Background: a rover uses ready-made hobby wheels, which must be joined to its own axles. All distances are in mm outward from the box wall.

Requirements:
- The axle's end is 7 mm across and reaches to 25; its last 2 mm taper to 6 mm across. It has a 2.5 mm cross hole at 20, and a flat, 0.5 deep and 6.35 long, centred at 10 on the line of that hole.
- The wheel has a pocket for a 12 mm hexagon, 5.5 deep, with its floor at 50.9. An M4 x 12 screw comes through a 4.2 hole in the 3 mm floor, with 1.5 mm of washers.
- The hub must not touch the wall.
- It carries 190 N upward at 40.9 and 1.2 N m of torque, in both directions.
- A wheel change must leave it in place.
- Mud, water and grit reach it.
- 600 a year.

Most of this part is round, so it is turned, with the hexagon milled afterwards. I use 7075-T6, anodised black: light and strong enough for threads and hexagon. At the end of the 7 mm bore the load gives only 190 × 15.9 / 224 = 13 MPa.

A spring pin through hub and axle drives the wheel and keeps the hub on when the wheel comes off. Reversing would work any play loose, so an M4 set screw also presses on the axle's flat. The hub is thicker there, 15.5 mm against 13.5 mm, to give it thread.

The bore ends at 25 mm, so the hub stops on the axle with the pin holes in line. Its inner end stays 4.5 mm off the wall.

The hexagon is 11.8 mm across flats and 6 mm long, so it reaches the pocket's floor. The wheel screw enters its M4 thread by 7.5 mm.

CAD program (CadQuery, mm):

```python
"""Hub."""

import math

import cadquery as cq

TRACK = 285
BODY_W = 203.2
PITCH = {2: 0.4, 3: 0.5, 4: 0.7}
LEAD_IN = 0.4
AXLE_TO = 25
NECK_D = 7
REAM_STOCK = 0.2
COLLAR_D, COLLAR_FROM, COLLAR_TO, SET_SCREW_Z, HUB_D = 15.5, 4.5, 15.5, 10, 13.5
PIN_D = 2.5
PIN_Z = 20
HUB_BORE_DEEP, HUB_UNREAMED, HUB_TAP = AXLE_TO - COLLAR_FROM, 0.5, (4, 10.5, 12.5)  # the hub stops on the axle's end
HEX_AF, HEX_PLAY, HEX_L, HEX_LEAD = 12, 0.2, 6, 0.7  # 12 mm hobby wheel hexagon, with a lead-in on hub and rim
NAVE_TOP = 13
NAVE_FLOOR = 3
HEX_END = TRACK / 2 - BODY_W / 2 + NAVE_TOP - NAVE_FLOOR  # the hub's end, on the floor of the rim's pocket


def tapped(thread, deep, drilled):
    """A blind tapped hole, down from z = 0."""
    drill = cq.Workplane("XY").circle((thread - PITCH[thread]) / 2).extrude(-drilled)
    return cq.Workplane("XY").circle(thread / 2).extrude(-deep).union(drill)


HUB_OUTLINE = [(HEX_AF / 2 - HEX_LEAD, HEX_END), (HUB_D / 2, HEX_END - 1.2), (HUB_D / 2, COLLAR_TO + 1), (COLLAR_D / 2, COLLAR_TO),
               (COLLAR_D / 2, COLLAR_FROM + LEAD_IN), (COLLAR_D / 2 - LEAD_IN, COLLAR_FROM)]

hub = (
    cq.Workplane("XZ")
    .polyline([(0, HEX_END), *HUB_OUTLINE, (0, COLLAR_FROM)])
    .close()
    .revolve(360, (0, 0), (0, 1))
)
around_hex = (
    cq.Workplane("XY", origin=(0, 0, HEX_END))
    .circle(COLLAR_D / 2)
    .polygon(6, (HEX_AF - HEX_PLAY) / math.cos(math.pi / 6))
    .extrude(-HEX_L)
)
set_screw = cq.Workplane("XZ", origin=(0, 0, SET_SCREW_Z)).circle(2).extrude(-COLLAR_D)
pin = cq.Workplane("XZ", origin=(0, 0, PIN_Z)).circle(PIN_D / 2).extrude(COLLAR_D, both=True)

result = (
    hub.cut(around_hex)
    .faces("<Z").workplane()
    .cskHole(NECK_D, NECK_D + 2 * LEAD_IN, 90, depth=HUB_BORE_DEEP - HUB_UNREAMED)
    .faces("<Z").workplane()
    .hole(NECK_D - REAM_STOCK, HUB_BORE_DEEP)
    .cut(tapped(*HUB_TAP).translate((0, 0, HEX_END)))
    .cut(set_screw)
    .cut(pin)
)
```
